A removable aluminium filter holder is held in its socket by a magnet, and this part gives the magnet something to pull. The magnet, 8 mm in diameter and 3 mm thick, sits in the middle of the socket's back wall, 0.2 mm below its surface. The holder's rear face is 36 mm square inside its chamfers, with one corner cut off at 45°, about 5 mm along each side before chamfering. Through the middle of that face opens a slanted slot for a mirror, reaching up to 14.2 mm from the centre across and in height, which should be closed against light. The part touches the back wall at every insertion and sets the holder's depth. It is handled in a laboratory and wiped with ethanol. 1,000 a year.

The piece must be magnetic, must not rust, and takes the wear of each insertion. Ferritic stainless steel 430 does all three; the common grade 304 would barely be attracted. It is a flat plate, laser cut, then tumbled so that no burr holds it off the wall, and passivated.

A thickness of 1.5 mm is enough for this magnet. The flux of its 50 mm² pole spreads through a ring of 8π x 1.5 = 38 mm², so the steel sees about 1.3 times the pole's field. At 0.8 T that is near 1.1 T, still short of saturation.

At 32 mm square it covers the mirror's slot by at least 1.8 mm and stays 2 mm inside the holder's face. Corners of 3 mm radius keep it more than 1 mm away from the cut corner. It has no holes and is bonded on.

CAD program (build123d, mm):

```python
"""Keeper."""

from build123d import *

CUBE = 40
KEEPER_T = 1.5


def span(size, middle=0):
    return middle - size / 2, middle + size / 2


def rounded(points, r=0):
    """A polygon; r is one corner radius, or one for each corner."""
    with BuildSketch() as sketch:
        Polygon(*points, align=None)
        for point, radius in zip(points, r if isinstance(r, tuple) else [r] * len(points)):
            if radius:
                fillet(sketch.vertices().sort_by_distance((*point, 0))[0], radius)
    face = sketch.sketch.face()
    return face if face.normal_at().Z > 0 else -face


def oblong(xs, ys, r=0, inset=0):
    (x0, x1), (y0, y1) = (xs[0] + inset, xs[1] - inset), (ys[0] + inset, ys[1] - inset)
    radii = tuple(max(v - inset, 1) if v else 0 for v in (r if isinstance(r, tuple) else [r] * 4))
    return rounded([(x0, y0), (x1, y0), (x1, y1), (x0, y1)], radii)


def prism(face, z0, z1, draft=0, mode=Mode.ADD, on=Plane.XY):
    """Extrudes the face from z0 to z1; with draft it narrows on the way."""
    face = face.moved(on.offset(z0).location)
    extrude(face if z1 > z0 else -face, abs(z1 - z0), taper=draft, mode=mode)


def block(xs, ys, zs, r=0, draft=0, mode=Mode.ADD):
    prism(oblong(xs, ys, r), *zs, draft, mode)


with BuildPart() as part:
    block(span(CUBE - 8), span(CUBE - 8), (0, KEEPER_T), 3)

result = part.part
```
